- Upper half of a clamp that hangs a spray lance's root plate on a drone's cross bars. Four hold the plate, two on each bar.
- Datum: the bar's axis, z up.
- Bar: thin tube, 16 mm outside; it must not be crushed.
- Lower clamp half: 16 mm high from the axis, with two 4.5 mm holes 26 mm apart, one on each side of the bar. M4 × 25 screws come up through it.
- Root plate: 3 mm thick, on top, with 4.5 mm holes in line with those. At the rear bar a 3 mm packer lies between. M4 × 12 screws come down at the front, M4 × 16 at the rear.
- Load on each: up to 41 N down from the hose, and about 85 N up or down as the lance levers on the bars.
- Wet; 600 a year.

Screws arrive from above and below on the same two lines, so one threaded hole can serve both if their tips don't meet. That sets the height.

The lower screws reach 25 - 16 = 9 mm above the bar's axis. The upper ones enter 9 mm at the front and 10 mm at the rear. With the seat's top 20 mm above the axis, the tips stay 2 mm and 1 mm apart.

It is milled from 6061 flat bar, 36 × 12 mm in plan, and the M4 holes are tapped in a jig, right through from one end, by a tap whose shank is thinner than the 3.3 mm core hole. Threads cut from both ends would be out of step: with 1 mm between the tips, the lead of each tap, 1.4 to 2.1 mm, would spoil the other's last turns, and a screw could jam there before it clamps. Between thread and bar 3 mm of metal remains, and as much outside the thread.

The half bore is 16 mm, and the face stops 0.5 mm short of the axis. With a like lower half that leaves a 1 mm gap, so the screws grip the tube before the halves meet. They are tightened by torque to spare its thin wall.

The part in CadQuery (millimetres):

```python
"""Saddle seat, drawn flat: the origin is on the bar's axis, which runs along z here, and y is up."""

import cadquery as cq

BAR_D = 16
SPLIT = 0.5
SADDLE_L = 36
SADDLE_H = 20
SADDLE_T = 12
SADDLE_SCREWS = (-13, 13)

length = SADDLE_L
height = SADDLE_H
thick = SADDLE_T
screws = SADDLE_SCREWS
hole = 4

half = (
    cq.Workplane("XY", origin=(0, SPLIT, 0))
    .box(length, height - SPLIT, thick, centered=(True, False, True))
    .edges("|Z and >Y")
    .fillet(2)
)

bar = cq.Workplane("XY").circle(BAR_D / 2).extrude(thick, both=True)
drills = (
    cq.Workplane("XZ", origin=(0, height, 0))
    .pushPoints([(x, 0) for x in screws])
    .circle(hole / 2)
    .extrude(height)
)

result = half.cut(bar).cut(drills)
```
